Removable plastic side panels on a delivery robot's cabins are each held by M4 x 30 screws that come in level from outside, and every screw needs an anchor on the cabin's floor or roof plate: 2400 a year. Taking the screw's axis and the panel rib's seat as datums, the plate's face lies 6 mm from the axis, and its M4 tapped hole lies 8 mm to one side of the axis and 6 mm behind the seat; a sheet wall's edge comes within 16 mm of the plate, and the screw's tip reaches 9.4 mm behind the seat. A pull of 75 N on the panel may fall on one screw, and panels come off often for repairs.

With the screw 6 mm above the plate, a 12 mm square bar puts it exactly at mid height, so the block needs no milling. It is sawn 19 mm long from 6061-T6, drilled and tapped. It stays 4 mm clear of the wall's edge.

The panel screw's M4 thread goes right through, and the screw engages 9.4 mm of it, more than twice its diameter, which suits repeated removal. The fixing hole is 4.5 mm, crosses at right angles and lies 8 mm along, which leaves 3.75 mm of metal between the two.

One fixing screw is enough. A pull of 75 N at 8 mm tries to turn the block with 0.6 N m. A clamp force of 2 kN at a friction of 0.15 and a mean radius of 4 mm resists 1.2 N m.

The part in CadQuery (millimetres):

```python
"""Skin block. Sawn from square bar along x; the skin screw comes in along y.

The origin is on that screw's axis, 6 mm behind the rib's seat, which is the face at y = 6.
"""

import cadquery as cq

SKIN_RIB_T = 10
RIB_PLAY = 1
BLOCK_W = 12
BLOCK_ENDS = (-5, 14)
BLOCK_SCREW_U = 8
CLEAR = {3: 3.4, 4: 4.5, 6: 6.6, 8: 9}
BLOCK_H = SKIN_RIB_T + 2 * RIB_PLAY

block = (
    cq.Workplane("YZ")
    .workplane(offset=BLOCK_ENDS[0])
    .rect(BLOCK_W, BLOCK_H)
    .extrude(BLOCK_ENDS[1] - BLOCK_ENDS[0])
)
block = block.cut(cq.Workplane("XZ").circle(2).extrude(BLOCK_W, both=True))  # M4
block = block.cut(
    cq.Workplane("XY")
    .center(BLOCK_SCREW_U, 0)
    .circle(CLEAR[4] / 2)
    .extrude(BLOCK_H, both=True)
)

result = block
```
